An idler gear in the wrist meshes with two others, and its place must be set at assembly until both meshes just run free. The sleeve fits between a fixed pin and the idler's bearings.

The pin's journal is Ø12 and stands 0.2 mm off the axis on which the pin itself turns. The idler's nominal axis is 0.28 mm from that turning axis, and must be movable by 0.1 mm in any direction.

Lengthwise, from the pin's head at 0: two ball bearings, 17 × 30 × 7, with a 1 mm ring between them, stand at 2–17, and a fixed stop ring, 12 × 18, at 17. The idler's Ø30 bore, which holds the bearings, begins at 1, so whatever reaches past that must fit inside it. Once set, a screw presses the head toward the stop and locks everything. The sleeve must be turned from the head's side, through windows that show a band 10 to 17 mm from the pin's axis.

Each mesh pushes with up to 1.9 kN. Oil bath. 3,000 a year.

If the sleeve's bore is off centre too, pin and sleeve act as two short cranks. With 0.2 mm each they reach any point within 0.4 mm of the turning axis. From the nominal point at 0.28 mm that leaves 0.12 mm in every direction, where 0.1 is asked.

The wall is thin: (17 − 12)/2 − 0.2 = 2.3 mm at its least. The two meshes can add up to 3.8 kN, so I use 42CrMo4, turned, then ground on the seat and in the eccentric bore.

A Ø28 flange, 1.5 mm thick, lies under the pin's head. Eight 2 mm holes on Ø23.5 take a setting tool, and this circle shows in the windows. Below the flange a Ø20 step, 0.5 mm high, presses only the bearing's inner ring and keeps the flange off the outer one. The sleeve is 17 mm long, so the screw clamps it between head and stop.

The part in CadQuery (millimetres):

```python
"""Idler sleeve. The pin's head lies at z = 36 and the stop at z = 53, so the flange is at the low end; the Z axis is that of the bearing seat."""

import cadquery as cq

LEAD_IN = 0.5
SEAT = 0.01
ECCENTRIC = 0.2
WRIST_TEETH = (37, 53)
IDLER_SEAT = 12

# flange, shoulder and bearing seat, with a lead-in chamfer on each standing edge
sleeve = (
    cq.Workplane("XY", origin=(0, 0, 36))
    .circle(28 / 2)
    .extrude(1.5)
    .edges("%CIRCLE")
    .chamfer(0.45)
    .faces(">Z")
    .workplane()
    .circle(20 / 2)
    .extrude(0.5)
    .faces(">Z")
    .edges()
    .chamfer(0.15)
    .faces(">Z")
    .workplane()
    .circle((17 + SEAT) / 2)
    .extrude(WRIST_TEETH[1] - 38)
    .faces(">Z")
    .edges()
    .chamfer(LEAD_IN)
)

# eccentric bore
sleeve = sleeve.faces(">Z").workplane().pushPoints([(ECCENTRIC, 0)]).hole(IDLER_SEAT)

# setting holes
result = sleeve.faces("<Z").workplane().polarArray(23.5 / 2, 0, 360, 8).hole(2, 2)
```
